Inside a robot's shoulder, three cables run across the back of a motor whose shaft end spins at up to 4500 rpm. Something has to keep them apart. Datum: the motor's axis, with x toward the side where its own leads run.
- Fixing: four M4 screws on a 97 mm circle, at 45° to x, over spacers that end 5 mm behind the resolver's flange.
- The resolver's body, 72 across, and the spinning end inside it stop 1 mm short of that plane.
- Cables of 10, 7.5 and 3 mm lie side by side along x and must be held there by a 3.6 mm cable tie. They may press with 20 N.
- The motor goes in through a 110 mm bore, with its leads lying beyond x = 50.5.
- The cables flex slightly, so no edge may cut them.
- 100 a year.

A flat disc does this job: 1.5 mm aluminium 5052, laser-cut and then tumbled, since the cables lie against its edges.

It is 108 mm across, so it follows the motor through the 110 bore. One side is cut flat at x = 50.5 to leave the leads their way. There is no hole in the middle, so nothing can reach the shaft.

The gap to the spinning end is only 1 mm, so stiffness matters. A disc held all round its 97 mm circle gives 0.05 × 20 × 48.5² / 21 600 = 0.11 mm under 20 N. Four screws hold it less well, but far from 1 mm.

Two slots for the tie stand at x = 40, 21.5 mm apart, just wider than the 20.5 mm of cables. At that radius the band passes beside the resolver's body, in the 5 mm space, and not between body and guard.

The model, in OpenSCAD:

```openscad
// A2 motor guard. Stands between the looms and the spinning end of a motor; a tie through its slots holds them.

$fn = 192;
eps = 0.01;

clear = 4.5;  // M4
can = 108;
tie_pcd = 97;
resolver = 72;
lead_way = 3.5;  // depth of the flat on which the leads lie while a module passes its seat
guard_t = 1.5;
guard_tie = 1;
guard_tie_wide = 3.6;
side = can / 2 - lead_way;
looms = [10, 7.5];  // the motor loom and the resolver loom on their way to the axis
bond_core = 3;  // the earth core of 2.5 mm2 beside them
loom_width = looms[0] + looms[1] + bond_core;  // the two looms and the earth core, side by side
tie_at = resolver / 2 + 4;

// Points on a bolt circle; the first lies half a step off the main axes.
module ring(pcd, count)
    for (k = [0 : count - 1])
        rotate(180 / count + 360 * k / count)
            translate([pcd / 2, 0])
                children();

module flatten()
    translate([side, -60])
        square([10, 120]);

module tie_slots()
    for (y = [-1, 1] * (loom_width + guard_tie) / 2)
        translate([tie_at, y])
            square([guard_tie_wide + 1, guard_tie + 1], center = true);

module tie_holes()
    ring(tie_pcd, 4)
        circle(d = clear);

module guard()
    difference() {
        translate([0, 0, -guard_t])
            cylinder(d = can, h = guard_t);
        translate([0, 0, -guard_t - eps])
            linear_extrude(guard_t + 2 * eps) {
                flatten();
                tie_slots();
                tie_holes();
            }
    }

guard();
```
